Bushes of 10 mm diameter and 16 mm length climb clockwise on a track inside a vibrating bowl. Lying ones must pass under this part; standing or stacked ones must be pushed off the track into the bowl without jamming.

From the bowl's axis, the track runs from 112 to 142 mm radius, where the 2 mm wall begins. The wall ends 28 mm above the track. Two upright slots in it, for M4 screws from outside, lie 12 degrees apart and allow 3.5 mm of height setting. They put the part's underside 12 mm above the track where bushes arrive, on a plane that climbs faster than the track. Loads are a few newtons, at 100 Hz. Sixty a year.

A bush that is too tall has to be steered, not stopped, so the part is a wedge in plan. It starts 1.5 mm deep at the wall and over 30 degrees grows to 115 mm radius. That leaves 3 mm of track, and the bush falls inward. The inner tip is rounded to 3 mm.

The outline is flat, so it is laser cut from stainless; the tilt comes from the slots. Its back follows the wall at 141.95 mm radius.

The screws enter the back edge, which settles the thickness: 8 mm leaves 2 mm of metal on either side of an M4 thread. The threads are 8.5 mm deep and need a deep part of the wedge behind them, so they sit 3 degrees before the middle and 9 degrees after it, away from the thin start. Edges are broken by tumbling.

CAD program (FreeCAD, mm):

```python
"""Wiper. A wedge on the wall: lying parts pass under it, standing and stacked ones are steered off the track."""

import math
import FreeCAD as App
import Part
from FreeCAD import Vector

BOWL_D = 288
BOWL_T = 2
WIPER_R = 115
WIPER_ARC = 30
WIPER_T = 8
WIPER_SCREWS = (3, -9)
BOWL_R = BOWL_D / 2 - BOWL_T
PITCH = {3: 0.5, 4: 0.7, 5: 0.8, 6: 1, 8: 1.25, 10: 1.5, 12: 1.75, 16: 2}
DRILL_POINT, TAP_RUN_OUT = 118, 3  # degrees, pitches


def tapped(at, along, m, depth):
    core = (m - PITCH[m]) / 2
    run_out = TAP_RUN_OUT * PITCH[m]
    point = core / math.tan(math.radians(DRILL_POINT / 2))
    thread = Part.makeCylinder(m / 2, depth, at, along)
    return thread.multiFuse([
        Part.makeCylinder(core, run_out, at + along * depth, along),
        Part.makeCone(core, 0, point, at + along * (depth + run_out), along),
    ])


def polar(r, angle, z=0):
    return Vector(r * math.cos(math.radians(angle)), r * math.sin(math.radians(angle)), z)


WIPER_BORES = [tapped(polar(BOWL_R, a, WIPER_T / 2), polar(-1, a), 4, 8.5) for a in WIPER_SCREWS]

wall, half = BOWL_R - 0.05, WIPER_ARC / 2
sides = Part.makePolygon([polar(wall, half), polar(wall - 1.5, half), polar(WIPER_R, -half), polar(wall, -half)])
arc = Part.Arc(polar(wall, -half), polar(wall, 0), polar(wall, half)).toShape()
outline = Part.Face(Part.Wire([*sides.Edges, arc]))
wiper = outline.extrude(Vector(0, 0, WIPER_T))
wiper = wiper.makeFillet(3, [min(wiper.Edges, key=lambda e: e.CenterOfMass.x)])
wiper = wiper.cut(WIPER_BORES).removeSplitter()

result = wiper
Part.show(result)
```
